Twelve slots in each servo motor stator need insulation between the iron and the coils: 144,000 pieces a year.

- Slot, between teeth at 30° pitch: each tooth has parallel flanks 5.2 mm apart, from 21 to 35.6 mm off the motor's axis, measured along the tooth. The slot's back is two flats, each square to its tooth, that meet in the middle. Tooth tips close the slot to a 2.4 mm mouth. Inner corners and the tips' edges have 0.5 mm radius.
- Stack length 76 mm; the piece is pushed in endwise, before winding.
- An insulator 3 mm thick lies on each end of the stack and lets the piece pass; a crown on it covers the piece's end.
- A 1.8 mm winding needle works through the mouth.
- The coil starts 22.8 mm off the axis, measured along the tooth. After winding, a plastic wedge slides in between the coil and the piece's lips and shuts the slot.
- 460 V from a switching drive; at least 3 mm along any surface from wire to iron.
- 130 °C in service, 150 °C at cut-out, then soaked in resin.
- Take as little room from the copper as the insulation allows.

Every cut across the slot is the same, so an extruded PPSU channel cut to length would fit it, but with a 0.5 mm wall it would take 0.25 mm too much from the copper, about 3 mm² at each flank. Aramid slot paper 0.25 mm thick holds over 5 kV, against a winding test of 2 × 460 + 1000 = 1920 V. It stands the 150 °C cut-out and takes up the resin. So the liner is a channel folded from that paper, and a slot-lining machine does the folding as it inserts.

The wall is 0.25 mm. It lies on the slot's back and on both tooth flanks, then turns in under the tooth tips. Each lip ends almost level with the tip's edge, so the wire sees no iron there and the mouth stays open for the 1.8 mm needle. From the coil's front edge the surface path runs 1.0 mm down the flank, 0.86 mm round the corner, 0.95 mm along the lip and 0.25 mm over its edge, then 0.29 mm across to the rounded tip: 3.35 mm in all.

The outside corners have 0.8 mm radius, more than the slot's 0.5 mm, so the channel seats on its flats and not in the corners. It is 82 mm long. That puts 3 mm past each end of the stack, level with the end insulators, and gives the surface distance asked for.

Two neighbours must fit the thin wall. The end insulator's designer is asked for crowns 5.2 + 2 × 0.25 = 5.7 mm wide, flush with the paper on both flanks. The wedge's designer is asked for a head that reaches 0.25 mm further to each flank and to the lips than it would behind a 0.5 mm wall, with 0.55 mm radius at the corners there.

The model, in CadQuery:

```python
"""Slot liner. An insulating channel that lies on the back of a slot, on both teeth and under their tips."""

from math import cos, radians, sin, tan
import cadquery as cq

TEETH = 12
STACK_L = 76
TOOTH_W = 5.2
SLOT_FROM = 21
SLOT_TO = 35.6
LINER_T, LINER_R, LINER_LIP = 0.25, 0.55, 1.75  # aramid slot paper; the radius is inside its folds
LINER_OUT = 3  # past each end of the stack; every path from wire to iron is at least this long
TOOTH_PITCH = 360 / TEETH


def lean(depth, angle):
    return depth * tan(radians(angle))


def slot_line(x, off=0):
    """The point, x along the tooth, that lies so far off the middle of the slot beside it."""
    return (x, lean(x, TOOTH_PITCH / 2) - off / cos(radians(TOOTH_PITCH / 2)))


def other_side(points):
    """The same points on the next tooth, mirrored in the middle of the slot."""
    c, s = cos(radians(TOOTH_PITCH)), sin(radians(TOOTH_PITCH))
    return [(x * c + y * s, x * s - y * c) for x, y in reversed(points)]


def face_of_wall(inset):
    side = [
        (SLOT_FROM + inset, TOOTH_W / 2 + LINER_LIP),
        (SLOT_FROM + inset, TOOTH_W / 2 + inset),
        (SLOT_TO - inset, TOOTH_W / 2 + inset),
    ]
    return [*side, slot_line(SLOT_TO - inset), *other_side(side)]


def at_folds(points):
    """Picks the upright edges at the folds of a face, which are all its points but the two ends."""
    folds = [cq.Vector(x, y, 0) for x, y in points[1:-1]]
    return lambda edge: any((edge.Center() - fold).Length < 0.01 for fold in folds)


outer, inner = face_of_wall(0), face_of_wall(LINER_T)
liner = (
    cq.Workplane("XY")
    .polyline([*outer, *reversed(inner)])
    .close()
    .extrude(STACK_L / 2 + LINER_OUT, both=True)
)
liner = liner.edges("|Z").filter(at_folds(inner)).fillet(LINER_R)
liner = liner.edges("|Z").filter(at_folds(outer)).fillet(LINER_R + LINER_T)

result = liner
```
